The uppermost deck of a quadcopter bears its 2.0 kg battery, which presses down with 59 N in a hard landing, and it rests on M3 spacers at (-203, ±27), (-74 and 20, ±50) and (152, ±38), in mm from amidships with x aft and y to starboard. The battery's tray is screwed at (-92 and 56, ±26) with M3, and two 20 mm straps pass round the 80 mm wide pack at x = -70 and 37. An antenna stand takes M3 screws at (-190, ±12), a plug holder has screws of 2.9 mm at (130, -17) and (130, -3) and a collar of 15.6 x 23.6 mm at (146, -10) that guards the main leads, and an antenna lead is tied near the port edge at x = -116 and -88; the yearly need is 60, for outdoor use.

I rout this deck from 2 mm phenolic laminate. Four of its eight spacers stand close beside the battery, so the 59 N has short ways to the deck below.

The strap slots are 25 x 3 mm overall, with their inner edges 80 mm apart, so the webbing runs straight down the sides of the pack and draws it onto its tray. That sets the width: 114 mm amidships leaves a broad strip of plate outside the slots and holds the spacers at ±50. Nose and tail narrow to 68 and 90 mm.

The window for the plug holder is 16 x 24 mm, 0.2 mm larger than the collar on each side. All round screw holes are 3.2 mm. Four windows on the keel save mass and let air through. They stay clear of the tray's screws, with about 7 mm of plate at the closest. Two 9 x 3 mm slots take the ties of the antenna lead. Six small diamond openings lie along the sides.

The part in CadQuery (millimetres):

```python
"""Top deck."""

import cadquery as cq

SIDES = (-1, 1)
M3_CLEAR = 3.2
PLATE_T = 2
COLUMNS = [(x, s * y) for x, y in ((-203, 27), (-74, 50), (20, 50), (152, 38)) for s in SIDES]
TOP_OUTLINE = [(-212, 34, 6), (-165, 36, 20), (-135, 57, 20), (45, 57, 20), (90, 46, 20), (160, 45, 6)]
WINDOW_R = 4
TOP_WINDOWS = [(-150, 0, 18, 40), (-92, 0, 60, 34), (-10, 0, 84, 56), (88, 0, 42, 50)]
DIAMOND, DIAMOND_R = (16, 9), 1.5
DIAMONDS = [(x, s * 50) for x in (-42, -22, -2) for s in SIDES]
BATTERY_W = 80
PAD_Y = 26
TRAY_SCREWS = [(x, s * PAD_Y) for x in (-92, 56) for s in SIDES]
STRAP_SLOT = (22, 3)
STRAPS_X = (-70, 37)
PLUG_AT = (146, -10)
HOLDER_SCREWS = [(130, -17), (130, -3)]
HOLDER_WINDOW = (16, 24)
TIE_SLOT = (6, 3)
DOME_X = -190
STAND_SCREWS = 24
COAX_TIE_R = 3
COAX_TIE_Y = -54
TOP_TIES_X = (-116, -88)


def deck_plate(outline, windows):
    """A deck whose outline is symmetric about the keel, with its windows."""
    corners = [(x, -y, r) for x, y, r in outline] + outline[::-1]
    plate = cq.Workplane("XY").polyline([c[:2] for c in corners]).close().extrude(PLATE_T)
    for x, y, r in corners:
        plate = plate.edges(cq.selectors.NearestToPointSelector((x, y, PLATE_T / 2))).fillet(r)
    for x, y, length, width in windows:
        window = (
            cq.Workplane("XY", origin=(x, y, 0))
            .rect(length, width)
            .extrude(PLATE_T)
            .edges("|Z")
            .fillet(WINDOW_R)
        )
        plate = plate.cut(window)
    return plate


screws = COLUMNS + TRAY_SCREWS + HOLDER_SCREWS + [(DOME_X, s * STAND_SCREWS / 2) for s in SIDES]
straps = [(x, s * (BATTERY_W + STRAP_SLOT[1]) / 2) for x in STRAPS_X for s in SIDES]
ties = [(x, COAX_TIE_Y + COAX_TIE_R + TIE_SLOT[1] / 2) for x in TOP_TIES_X]

deck = (
    deck_plate(TOP_OUTLINE, [*TOP_WINDOWS, (*PLUG_AT, *HOLDER_WINDOW)])
    .faces(">Z")
    .workplane(origin=(0, 0, 0))
    .pushPoints(screws)
    .hole(M3_CLEAR)
    .pushPoints(straps)
    .slot2D(sum(STRAP_SLOT), STRAP_SLOT[1])
    .cutThruAll()
    .pushPoints(ties)
    .slot2D(sum(TIE_SLOT), TIE_SLOT[1])
    .cutThruAll()
)

diamond = (
    cq.Workplane("XY")
    .polyline([(DIAMOND[0] / 2, 0), (0, DIAMOND[1] / 2), (-DIAMOND[0] / 2, 0), (0, -DIAMOND[1] / 2)])
    .close()
    .extrude(PLATE_T)
    .edges("|Z")
    .fillet(DIAMOND_R)
)
for x, y in DIAMONDS:
    deck = deck.cut(diamond.translate((x, y, 0)))

result = deck
```
